- Job: close the greased gear room of a lathe's driven tool holder and hold two bearings in place.
- Datum: input axis and the head's underside. Depths count down from there.
- Housing pocket: floor 6.1 mm down, at most 61 mm wide, from 20.6 mm ahead of the axis to 55.5 mm behind, where it is open. A recess in the floor, 0.75 mm deep, surrounds both gears. It reaches 18.9 mm from the input axis and 25 mm from the pinion's, and takes a 1 mm O-ring along its edge.
- Head: a boss 36 mm across and 2.3 mm long, with a 36 x 1.5 O-ring round it that seals on this part. The 32 mm bearing inside it needs support from below, 2.5 mm down.
- Input shaft: 19 mm collar passes through. Its gear is 33 mm across, top 3.9 mm down.
- Pinion, 30 mm behind: equal gear, top 4.5 mm down. The 47 mm bearing below it, top 21.5 mm down, stands on a shim that is ground up to 0.2 mm thicker or thinner to set the bevel gears. It must be held against 1,350 N upward (1,700 N of tooth force x 0.79).
- Coolant must stay out.
- Yearly number: 300.

One part can cover the gears and hold both bearings, which saves a separate retaining ring in a room with little height. I mill it from C45 flat bar, since it carries no running surface.

The plate is 6 mm thick and seats on the pocket's floor. Its top stays 0.1 mm below the head, so the head bears on the housing. Over the gears it thins to a 3.4 mm roof, 0.4 mm clear of the input gear. A recess 2.4 mm deep takes the boss. It leaves a floor 1 mm thick round a 28 mm hole, which supports the input bearing.

A skirt with a 2.4 mm wall reaches down to the pinion bearing's outer ring. Its foot is ground to nip that ring by 0.02 mm. A skirt that ends level with the ring leaves nothing to grind, and a thinner shim then leaves the bearing up to 0.2 mm loose. So I mill the skirt 0.4 mm longer, to 21.8 mm below the plate's top, and it is ground to fit once the shim is set. Even the thinnest shim leaves 0.4 - 0.2 - 0.02 = 0.18 mm to grind off. Toward the input gear the skirt is cut away, and its ends clear the teeth by 1.4 mm.

Four countersunk M3 screws stand round the skirt. The front pair is 6 mm ahead of the bearing's axis and the rear pair 18 mm behind it, so each front screw takes 1,350 x 18 / 24 / 2, about 510 N. A shallow pad inside them locates the lower O-ring.

CAD program (CadQuery, mm):

```python
"""Gear lid, from its top, which lies 0.1 below the head's underside. It seats on its pocket's floor, with four screws round the skirt, which is ground to nip the pinion's bearing by 0.02"""

from math import asin, cos, sin
import cadquery as cq

GAP = 0.1
EDGE = 0.5
FINE_GLAND = 0.75
WIDTH = 64
REAR = 55.5
DECK = 89
HEAD_T = 15
FACE = DECK + HEAD_T
AXIS_Z = FACE - 75
PINION_BEARING = (25, 47, 16)
SPUR_M = 1.5
SPUR_TEETH = 20
OFFSET = SPUR_M * SPUR_TEETH
HEEL = 22
PINION_SEAT = HEEL + EDGE
SPUR_AT = PINION_SEAT + PINION_BEARING[2]
RING_SHOULDER_D = 28
BEARING_DROP = 2.5
BOSS_D = 36
LID_Z, LID_T, LID_ROOF = DECK - GAP, 6, 3.4
LID_CORNERS = [(-20.5, 18.3, 18), (19.3, 23.1, 3.5), (20, 30.4, 3.5), (30, 30.4, 10), (REAR, 23.5, 0)]
PAD_R = (17.6, 23.7)  # round each shaft; the pad carries the O-ring, inside the screws
LID_SCREWS = [(x, s * y) for x, y in ((24, 26.6), (48, 20.5)) for s in (-1, 1)]
SKIRT_STOCK = 0.4  # milled past the bearing's ring, for grinding to fit once the shim is set
SKIRT_BORE, SKIRT_FROM, SKIRT_DEPTH, SPUR_ROOM_D = 42, 13, LID_Z - AXIS_Z - SPUR_AT + SKIRT_STOCK, 34


def lid_plate():
    points = [(x, -y) for x, y, _ in LID_CORNERS] + [(x, y) for x, y, _ in LID_CORNERS[::-1]]
    plate = cq.Workplane("XY").polyline(points).close().extrude(-LID_T)
    for x, _, radius in LID_CORNERS:
        if radius:
            corners = cq.selectors.BoxSelector((x - GAP, -WIDTH, -LID_T), (x + GAP, WIDTH, 0))
            plate = plate.edges("|Z").edges(corners).fillet(radius)
    return plate


def lid_pad():
    lean = asin((PAD_R[1] - PAD_R[0]) / OFFSET)
    (x0, y0), (x1, y1) = [(x - r * sin(lean), r * cos(lean)) for x, r in zip((0, OFFSET), PAD_R)]
    return (
        cq.Workplane("XY")
        .moveTo(x0, -y0)
        .threePointArc((-PAD_R[0], 0), (x0, y0))
        .lineTo(x1, y1)
        .threePointArc((OFFSET + PAD_R[1], 0), (x1, -y1))
        .close()
        .extrude(GAP - FINE_GLAND - LID_T)
    )


def lid_skirt():
    ring = (
        cq.Workplane("XY", origin=(OFFSET, 0, 0))
        .circle(PINION_BEARING[1] / 2 - GAP)
        .circle(SKIRT_BORE / 2)
        .extrude(-SKIRT_DEPTH)
    )
    return ring.cut(cq.Workplane("XY").rect(2 * SKIRT_FROM, WIDTH).extrude(-SKIRT_DEPTH))


spur_room = cq.Workplane("XY", origin=(0, 0, -LID_ROOF)).circle(SPUR_ROOM_D / 2).extrude(-LID_T)
pinion_room = cq.Workplane("XY", origin=(OFFSET, 0, -LID_ROOF)).circle(SKIRT_BORE / 2).extrude(-LID_T)

lid = (
    lid_plate()
    .union(lid_pad())
    .union(lid_skirt())
    .cut(spur_room)
    .cut(pinion_room)
    .pushPoints([(0, 0)])
    .cboreHole(RING_SHOULDER_D, BOSS_D + 4 * GAP, BEARING_DROP - GAP)
    .pushPoints(LID_SCREWS)
    .cskHole(3.4, 6.75, 90)
)

result = lid
```
